Both flanks of an optical carrier need a cover that also shields a 6 mm gas hose running underneath. The datum is the front upper corner of the flank. An 8 mm bed plate forms its top edge, and an aluminium block 120 mm long lies below that, down to 57 mm; the hose's centre is at 69 mm. The block has four M3 threads for the cover, 31 and 55 mm back, at 18 and 47 mm down. On the left flank a small motor unit sits on the cover. Its 6 mm shaft enters the block 65 mm back and 30 mm down, and its two M3 screws lie 113 mm back, 17 and 41 mm down. The unit weighs 130 g, and nothing else loads the cover, which works near spatter. With two to a machine, 300 are needed a year.

The cover is flat, so it is laser-cut from 3 mm 6061-T6 and anodised, with no bend and no second set-up. The 3 mm keeps it stiff below the block, where nothing backs it.

It is 120 mm long, the same as the block, and 80 mm high. The hose's lower side is at 72 mm, so the plate hides it with 8 mm to spare over the whole length. For this the lower front corner goes down square to 80 mm like the rest. Cut off at a slope over the front 30 mm, up to 63 mm, it would leave the hose open to spatter over the first 16 mm, and wholly bare over the first 5.

Four 3.4 mm holes take M3 screws into the block. An 8 mm hole passes the 6 mm shaft, and two more 3.4 mm holes let the motor unit's screws go through the plate into the block, so the plate itself carries none of its weight. There are also three upright slots, 3 mm wide.

The right flank needs neither the shaft hole nor the unit's screw holes. They are cut all the same, so one plate fits both sides and the shop keeps one part.

The part in FreeCAD (millimetres):

```python
"""Rear side plate. y runs to the back, z up and x through the thickness; the brief's datum, the front upper corner, is at y = 5, z = -295."""

import FreeCAD as App
import Part
from FreeCAD import Vector

BED_Z = -295
BEAM_Z = -325
REAR_BLOCK_Y = (5, 125)
BODY_BOTTOM = -372
REAR_SIDE_SCREWS = [(y, z) for y in (36, 60) for z in (-313, -342)]
CLEAR = {2: 2.4, 3: 3.4, 4: 4.5, 5: 5.5, 6: 6.6, 8: 9, 10: 11}
PX = Vector(1, 0, 0)


def rod(points, way, d, length):
    return [Part.makeCylinder(d / 2, length, p, way) for p in points]


def on_x(x, points):
    return [Vector(x, y, z) for y, z in points]


def slot(y, z0, z1, r):
    """An upright slot through the plate, with round ends."""
    low, high = z0 + r, z1 - r
    a, b, c, d = on_x(-1.5, [(y - r, low), (y + r, low), (y + r, high), (y - r, high)])
    bottom, top = on_x(-1.5, [(y, z0), (y, z1)])
    wire = Part.Wire([
        Part.Arc(a, bottom, b).toShape(),
        Part.LineSegment(b, c).toShape(),
        Part.Arc(c, top, d).toShape(),
        Part.LineSegment(d, a).toShape(),
    ])
    return Part.Face(wire).extrude(PX * 3)


DRIVE_AT = (97, -324)
DRIVE_SCREWS = [(DRIVE_AT[0] + 21, DRIVE_AT[1] + s * 12) for s in (-1, 1)]

front, back = REAR_BLOCK_Y
bottom = BODY_BOTTOM - 3
plate = Part.makeBox(3, back - front, BED_Z - bottom, Vector(-1.5, front, bottom))  # square at the lower front too, to hide the gas hose
corners = [e for e in plate.Edges if e.BoundBox.XLength > 2.9 and e.Length < 3.1]
plate = plate.makeFillet(2, corners)

cuts = rod(on_x(-1.5, REAR_SIDE_SCREWS + DRIVE_SCREWS), PX, CLEAR[3], 3)
cuts += rod(on_x(-1.5, [(DRIVE_AT[0] - 27, BEAM_Z)]), PX, 8, 3)
for y in (86, 96, 106):
    cuts.append(slot(y, -346, -310, 1.5))

result = plate.cut(cuts).removeSplitter()
Part.show(result)
```
